A motor at a robot's elbow turns a long tube through this gear. The tube must slide out endways in service while the gear stays put. Datum: the middle of the teeth.

1. Pinion: module 2, 50 teeth, 14 mm wide, 160 mm away. Its peak torque is 23.3 N m; the gear runs at up to about 1,700 rpm, in grease.
2. Tube: 29.98 mm outside, with a key 8 mm wide and 28 mm long that stands 1.9 mm out, from −12 to +16.
3. Two bearings, 50 × 72 × 12 mm, carry the gear, from −21 to −9 and from +16 to +28. Their outer rings sit in neighbouring gears.
4. Those neighbours are 224 mm discs that end at −16 and begin at +16. An 86 mm cup on the first reaches −9.
5. Needed: 800 a year.

160 mm of centre distance and a 50-tooth pinion leave 110 teeth of module 2. The gear is hobbed from turned 16MnCr5, case-hardened and ground, because the bearing seats and the sliding bore need true, hard surfaces.

The hub carries the bearings itself, on 50.011 mm seats at both ends. Tooth forces then go into the bearings and not into the tube, which only slides into the 30 mm bore. The hub is 49 mm long, and 56 mm shoulders locate both inner rings.

The toothed disc is 12 mm wide, 1 mm narrower than the pinion at each side, and clears the cup by 3 mm. The tooth force is 23.3 / 0.05 = 466 N, so strength does not set its width.

At the bore the torque is 51 N m, or 3,420 N on the key. Over 20 mm of straight flank that presses at 90 MPa.

The part in build123d (millimetres):

```python
"""Twist wheel. Its axis is z, and the middle of its teeth, the brief's datum, lies at z = 193."""

import math
from collections import namedtuple
from build123d import *

FOREARM = 1250
LEAD = 0.8  # lead-in chamfer
BACKLASH = 0.1
KEYWAY = {5: (3, 2.3, 5), 6: (3.5, 2.8, 6), 8: (3.1, 2, 5), 10: (5, 3.3, 8)}  # DIN 6885, by width: depth in shaft and in hub, height; 8 is the low form, for tubes
CUT = Mode.SUBTRACT
Seat = namedtuple("Seat", "name at d mouth floor cored hole fit island", defaults=(0, 0, False, 0))  # cored: open above the floor; hole: open through it; island: left standing
Spigot = namedtuple("Spigot", "name at d mouth floor outer")
Flat = namedtuple("Flat", "name at box mouth floor corner", defaults=(0,))  # with a corner radius, the tool stays inside the box
Pocket = namedtuple("Pocket", "name at box mouth floor corner")  # closed all round; its length lies along x
Keyseat = namedtuple("Keyseat", "d width length middle")
Gear = namedtuple("Gear", "module teeth z0 z1")


def polar(r, angle, centre=(0, 0)):
    return centre[0] + r * math.cos(math.radians(angle)), centre[1] + r * math.sin(math.radians(angle))


def corners_of(w, h, r=None, centre=(0, 0)):
    return [(centre[0] + i * w / 2, centre[1] + j * h / 2, *([r] if r else [])) for i, j in ((-1, -1), (1, -1), (1, 1), (-1, 1))]


def sign(v):
    return 1 if v > 0 else -1


def broken(points, edge=0.5):
    """A turned outline (d, z), running anticlockwise, with its square outside corners chamfered."""
    out, p = [], [Vector(d / 2, z) for d, z in points]
    for a, b, c in zip(p[-1:] + p, p, p[1:] + p[:1]):
        u, v = (b - a).normalized(), (c - b).normalized()
        size = round(min(edge, 0.4 * (b - a).length, 0.4 * (c - b).length), 1)
        out += [b - u * size, b + v * size] if b.X > 0 and u.cross(v).Z > 0.99 else [b]
    return [(round(2 * q.X, 3), round(q.Y, 3)) for q in out]


def stepped(start, outside, inside=(), edge=0.5):
    """A turned outline from steps (d, level where the step ends), outside and in the bore."""
    def run(steps):
        points = [(d, z) for (d, end), begin in zip(steps, [start, *(s[1] for s in steps)]) for z in (begin, end)]
        return [p for p in points if points.count(p) == 1]
    return broken(run(outside) + run(inside or [(0, outside[-1][1])])[::-1], edge)


D50 = 50.011
WHEEL_Z = 110
IDLER_Z = 46
WRIST_Z = 36
MODULE = 2
FACE = 12
WHEEL_TEETH = {axis: Gear(MODULE, WHEEL_Z, x, x + FACE) for axis, x in (("bend", 165), ("twist", 187), ("roll", 209))}
TWIST_BEARINGS_X = (172, 209)
TWIST_WHEEL = stepped(TWIST_BEARINGS_X[0], [(D50, 184), (56, 187), (224, 199), (56, TWIST_BEARINGS_X[1]), (D50, 221)], [(30, 221)], LEAD)
CROSS_X = -MODULE * (WRIST_Z + IDLER_Z)  # here it only places the key at the tube's far end
LARGE_KEY = Keyseat(30, 8, 22, 63.5)
APEX = FOREARM + CROSS_X
TWIST_TUBE_KEYS = [Keyseat(30, 8, 28, 195), LARGE_KEY._replace(middle=APEX - LARGE_KEY.middle)]


def outline(corners, at=Plane.XY):
    """A sketch through corners (u, v) or (u, v, radius)."""
    p, runs = [Vector(c[0], c[1]) for c in corners], []
    for a, b, c, given in zip(p[-1:] + p, p, p[1:] + p[:1], corners):
        if len(given) < 3:
            runs.append([b])
            continue
        u, v = (a - b).normalized(), (c - b).normalized()
        half = math.radians(u.get_angle(v)) / 2
        runs.append([b + u * (given[2] / math.tan(half)), b + (u + v).normalized() * (given[2] / math.sin(half) - given[2]), b + v * (given[2] / math.tan(half))])
    edges = []
    for run, after in zip(runs, runs[1:] + runs[:1]):
        edges += [Edge.make_three_point_arc(*run)] if len(run) > 1 else []
        edges.append(Edge.make_line(run[-1], after[0]))
    return at * Face(Wire(edges))


def half_section(points, at=Plane.XY):
    """The sketch of a turned outline (d, z) or (d, z, radius)."""
    return outline([(p[0] / 2, *p[1:]) for p in points], Plane(at.origin, at.x_dir, -at.y_dir))


def prism(corners, z0, z1, at=Plane.XY, mode=Mode.ADD):
    return extrude(outline(corners, at.offset(z0)), abs(z1 - z0), dir=at.z_dir * sign(z1 - z0), mode=mode)


def pilot(f):
    """The stock drill that goes before a tap or reamer."""
    d = f.d - (f.pitch or 0.25)
    return round(d + 0.01, 1) if d < 13 else round(2 * d - 0.01) / 2


def cutter(f):
    """The outline (d, depth) of one hole or seat."""
    d, depth = f.d, abs(f.floor - f.mouth)
    if isinstance(f, Spigot):
        return [(d - 2 * LEAD, 0), (d, LEAD), (d, depth), (f.outer, depth), (f.outer, 0)]
    if isinstance(f, Seat):
        return [(f.island, 0), *([(d + 2 * LEAD, 0), (d, LEAD)] if f.fit else [(d, 0)]), (d, depth), (f.island, depth)]
    if f.kind == "dot":
        return [(0, -1), (d, -1), (d, depth), (0, depth + 0.3 * d)]
    if f.kind in ("tap", "ream"):
        core, end = pilot(f), depth + (2 * f.pitch or 1)
        return [(0, 0), (d, 0), (d, depth), (core, depth), (core, end), (0, end + 0.3 * core)]
    return [(0, 0), (d, 0), (d, depth), (0, depth)]


def machine(*features):
    """Cuts faces, seats and holes into the part that is being built."""
    for f in features:
        if isinstance(f, (Flat, Pocket)):
            u0, v0, u1, v1 = f.box
            prism(corners_of(u1 - u0, v1 - v0, f.corner, ((u0 + u1) / 2, (v0 + v1) / 2)), f.mouth, f.floor, f.at, CUT)
            continue
        tool = Solid.revolve(half_section([(d, f.mouth + sign(f.floor - f.mouth) * z) for d, z in cutter(f)]), 360, Axis.Z)
        with Locations(*[f.at.location * Pos(*spot) for spot in getattr(f, "spots", [(0, 0)])]):
            add(tool, mode=CUT)


def keyway(bore, width, z0, z1):
    prism([(0, -width / 2), (bore / 2 + KEYWAY[width][1], -width / 2), (bore / 2 + KEYWAY[width][1], width / 2), (0, width / 2)], z0, z1, mode=CUT)


def key_plane(k):
    return Plane((k.d / 2 - KEYWAY[k.width][0], 0, k.middle), (0, 0, 1), (1, 0, 0))


def key_sketch(k, at=Plane.XY):
    with BuildSketch(at, mode=Mode.PRIVATE) as slot:
        SlotOverall(k.length, k.width)
    return slot.sketch


def tooth_ring(g):
    """The sketch of what lies outside 20 degree involute teeth; one tooth points along x."""
    pitch, alpha = g.module * g.teeth / 2, math.radians(20)
    root, tip = pitch - 1.25 * g.module, pitch + 1.05 * g.module

    def flank(r, k, side):
        roll = math.acos(min(pitch * math.cos(alpha) / r, 1))
        half = (math.pi * g.module / 2 - BACKLASH) / (2 * pitch) + math.tan(alpha) - alpha - math.tan(roll) + roll
        return (*polar(r, 360 * k / g.teeth + side * math.degrees(half)), g.z0)
    edges = []
    for k in range(g.teeth):
        edges += [Edge.make_three_point_arc(*(flank(r, k, -1) for r in (root, pitch, tip))), Edge.make_line(flank(tip, k, -1), flank(tip, k, 1)),
                  Edge.make_three_point_arc(*(flank(r, k, 1) for r in (tip, pitch, root))), Edge.make_line(flank(root, k, 1), flank(root, k + 1, -1))]
    return Face(Wire.make_circle(tip + 2, Plane.XY.offset(g.z0)), [Wire(edges)])


def span(points):
    return min(p[1] for p in points), max(p[1] for p in points)


points = TWIST_WHEEL
features = ()
teeth = WHEEL_TEETH["twist"]
key = TWIST_TUBE_KEYS[0].width
keyseats = ()

with BuildPart() as piece:
    revolve(half_section(points), Axis.Z)
    if teeth:
        extrude(tooth_ring(teeth), teeth.z1 - teeth.z0, dir=(0, 0, 1), mode=CUT)
    if key:
        keyway(min(p[0] for p in points), key, *span(points))
    for k in keyseats:
        extrude(key_sketch(k, key_plane(k)), k.width, mode=CUT)
    machine(*features)

result = piece.part
```
